Needed: 60 a year of a soft fastener that holds a rigid saddle on the back of a finger 19 mm across, and adjusts to fingers of 17 to 20 mm. The saddle has a bar at each side, parallel to the finger, in a slot 7 mm long with 1.4 mm of clearance over the bar. Each bar has a rounded nose of 1.6 mm radius, centred 8.9 mm sideways and 8.5 mm above the finger's axis, and tapers downward over a depth of 5.7 mm. A fist puts about 2 N on the fastener, and a helper may tug its end with 30 N. It touches sweaty skin, must open without tools, and may stand out at most 4 mm beside the finger.

Adjustment without a buckle points to nylon tape with hooks and loops on one face, because that face meets itself when the end is folded back. The plain back lies on the skin. Laser cutting also seals the edges.

The tape is 6 mm wide, which leaves 0.5 mm at each end of the slot, and 1 mm thick, which passes the 1.4 mm clearance. It is 122 mm long. About 24 mm at one end is folded back round the first bar, and the last 12 mm of it lie on the run for sewing. The run passes under the finger and round the second bar, and then about 15 mm grips the layer beneath.

A further 14 mm stays loose as a pull tab. A 20 mm finger takes only about 3 mm more under the finger, so the grip stays whole. The ends have R1 corners. Two layers beside the finger add 2.05 mm, and the turn round the bar stands out 2.1 mm.

CAD program (CadQuery, mm):

```python
"""Inner strap."""

import math
import cadquery as cq

INNER_R = 9.5
WING_ANGLE = 57  # from the top to where the strap leaves the finger, so that the bars stand above the gap between the fingers
BAR_R = 1.6
BAR_UP = 2.3
BAR_PLAY = 0.05
STRAP_W, STRAP_T, HOOK_GAP, STRAP_FLAT, STRAP_CORNER_R = 6, 1.0, 0.05, 1.2, 1
STRAP_BEND_R = BAR_R + BAR_PLAY
SEWN_TO, HOOKED_TO = 145, 170  # angles from the top at which the laps end: 1.5 widths sewn, about 15 gripping
TAIL_FLAT, TAIL_R, TAIL_ANGLE, TAIL_L = 6.5, 6, 50, 2  # the loose tail, which a thicker finger takes up


def polar(r, angle):
    """A point of a section, at an angle from its top."""
    return cq.Vector(r * math.sin(math.radians(angle)), r * math.cos(math.radians(angle)))


def wing(finger_r):
    """The centre of the bar's nose, and the angle at which the strap's return lies down on the strap."""
    nose = polar(finger_r + STRAP_T + STRAP_BEND_R, WING_ANGLE) + polar(BAR_UP, WING_ANGLE - 90)
    lands = math.degrees(math.atan2(nose.x, nose.y) + math.acos((finger_r + STRAP_T + HOOK_GAP - STRAP_BEND_R) / nose.Length))
    return nose, lands


def strap_runs(finger_r):
    """The strap from its sewn end to its tail: each flat, then the inner radius and angle of the bend after it."""
    nose, lands = wing(finger_r)
    lap_r = finger_r + STRAP_T + HOOK_GAP
    leg = math.sqrt(nose.Length ** 2 - (lap_r - STRAP_BEND_R) ** 2)
    turn = 180 + lands - WING_ANGLE
    return [(STRAP_FLAT, lap_r, lands - SEWN_TO), (leg, STRAP_BEND_R, -turn), (BAR_UP, finger_r, 360 - 2 * WING_ANGLE), (BAR_UP, STRAP_BEND_R, -turn),
            (leg, lap_r, lands - HOOKED_TO), (TAIL_FLAT, TAIL_R, -TAIL_ANGLE), (TAIL_L, 0, 0)]


def strap_start(finger_r):
    """The middle of the strap's sewn end, and the angle from the top at which the strap runs from it."""
    heading = 90 - SEWN_TO
    return polar(finger_r + 1.5 * STRAP_T + HOOK_GAP, -SEWN_TO) - polar(STRAP_FLAT, heading), heading


def strap_side(stations, offset):
    """The points of one side of the strap, at an offset to the left of its middle."""
    points = [at + polar(offset, heading - 90) for at, heading in stations]
    return [(p.x, p.y) for p in points]


finger_r = INNER_R

# the middle of the strap: its start, then the end of each flat and the middle and end of each bend
at, heading = strap_start(finger_r)
stations = [(at, heading)]
for flat, radius, angle in strap_runs(finger_r):
    at = at + polar(flat, heading)
    stations.append((at, heading))
    if angle:
        r = math.copysign(radius + STRAP_T / 2, angle)
        centre = at + polar(r, heading - 90)
        for turned in (heading - angle / 2, heading - angle):
            stations.append((centre - polar(r, turned - 90), turned))
        at, heading = stations[-1]

left = strap_side(stations, STRAP_T / 2)
right = strap_side(stations, -STRAP_T / 2)

# up one side of the strap and back down the other
outline = cq.Workplane("YZ", origin=(-STRAP_W / 2, 0, 0)).moveTo(*right[0])
for side in (left, right[::-1]):
    outline = outline.lineTo(*side[0])
    for i in range(1, len(side) - 1, 3):
        outline = outline.lineTo(*side[i]).threePointArc(side[i + 1], side[i + 2])
    outline = outline.lineTo(*side[-1])

result = (
    outline.close()
    .extrude(STRAP_W)
    .edges()
    .filter(lambda e: e.geomType() == "LINE" and abs(e.Length() - STRAP_T) < 1e-4)
    .fillet(STRAP_CORNER_R)
)
```
